Two a year of the striking part for a 200 g combat robot's weapon. It spins at 17,000 rpm in an upright plane and must catch an opponent of the same weight and throw it.

It sits directly on a motor: a 5 mm stud with M5 thread, standing 13 out of a flat knurled seat 12 across. A 10 mm washer, 1 thick, and a lock nut 6.2 high clamp it. Seen from the nut it turns anticlockwise.

Measured from the seat, the slot that it runs in reaches 2 mm behind and 5.5 in front. The slot's rear wall is 29.5 from the axis. A hit that stops it dead puts about 250 N on one tooth. It must balance, and keep its edge through a fight.

Edge life and toughness point to wear plate of 450 HB. I laser-cut the outline from 3.42 mm plate, which leaves 2 mm to the slot's front side. The bore is then drilled and reamed to 5.03 for the stud, with a chamfer on the motor side.

Two equal arms on a 22 mm hub balance each other. The teeth sweep 54.4, so they clear the slot's rear wall by 2.3. Each tooth faces the way the bar turns, with a ramp that leads the opponent into the hook. The edge is ground to 67 degrees and runs outermost; the crown falls away behind it at 10 degrees, so it doesn't rub.

At the arm's root, 250 N on a lever of 17 mm bends a section 12.3 deep: about 50 MPa, little for this steel. A 2 mm fillet eases that corner. There are no dowels: a hit turns the nut tighter, and a bar that slips spares the shaft.

The part in build123d (millimetres):

```python
"""Bar. The face z = 0 lies under the nut, which clamps the bar on the bell's knurled seat; a hit turns the nut tighter.
Each hook faces the way the bar turns, and is ground to an edge of 67 degrees."""

from math import acos, atan2, cos, radians, sin
from build123d import *

BAR_T, BAR_HUB, BAR_BORE = 3.42, 11, 5.03  # 10 gauge plate
TOOTH_R, RELIEF, CROWN = 27.2, 10, 5.2  # a tooth as ground new, not blunted: the edge runs outermost, and the crown falls away behind it
BAR_REACH, BAR_EDGE = TOOTH_R * cos(radians(RELIEF)), -TOOTH_R * sin(radians(RELIEF))
BAR_THROAT, BAR_HEEL, ROOT_ANGLE = (24.2, -3.6), (20.8, -8.4), -25  # the ramp that leads the opponent into the hook
BAR_ROOT, THROAT_R, BAR_CHAMFER = 2, 0.5, 0.3
STUD_D = 5


def bar_outline(stock=0):
    """The bar's two arms on its hub; stock is left on the teeth's crowns for grinding."""
    back, edge, throat = Vector(BAR_REACH, BAR_EDGE + CROWN), Vector(BAR_REACH, BAR_EDGE), Vector(BAR_THROAT)
    flank = atan2(back.Y, back.X) + acos(BAR_HUB / back.length)
    shoulder, root = (Vector(cos(angle), sin(angle)) * BAR_HUB for angle in (flank, radians(ROOT_ANGLE)))
    longer = lambda start, end: end + (end - start) * (stock / (end - start).X)
    with BuildSketch() as outline:
        Circle(BAR_HUB)
        with PolarLocations(0, 2):
            Polygon((0, 0), root, BAR_HEEL, throat, longer(throat, edge), longer(shoulder, back), shoulder, align=None)
        for corner, radius in ((root, BAR_ROOT), (throat, THROAT_R)):
            fillet([v for v in outline.vertices() if abs(abs(v.Y) + corner.Y) < 0.01], radius)
    return outline.sketch


with BuildPart() as bar:
    extrude(bar_outline(), amount=BAR_T)
    with Locations((0, 0, BAR_T)):
        CounterSinkHole(BAR_BORE / 2, STUD_D / 2 + BAR_CHAMFER, counter_sink_angle=90)  # on the M5 propeller shaft

result = bar.part
```
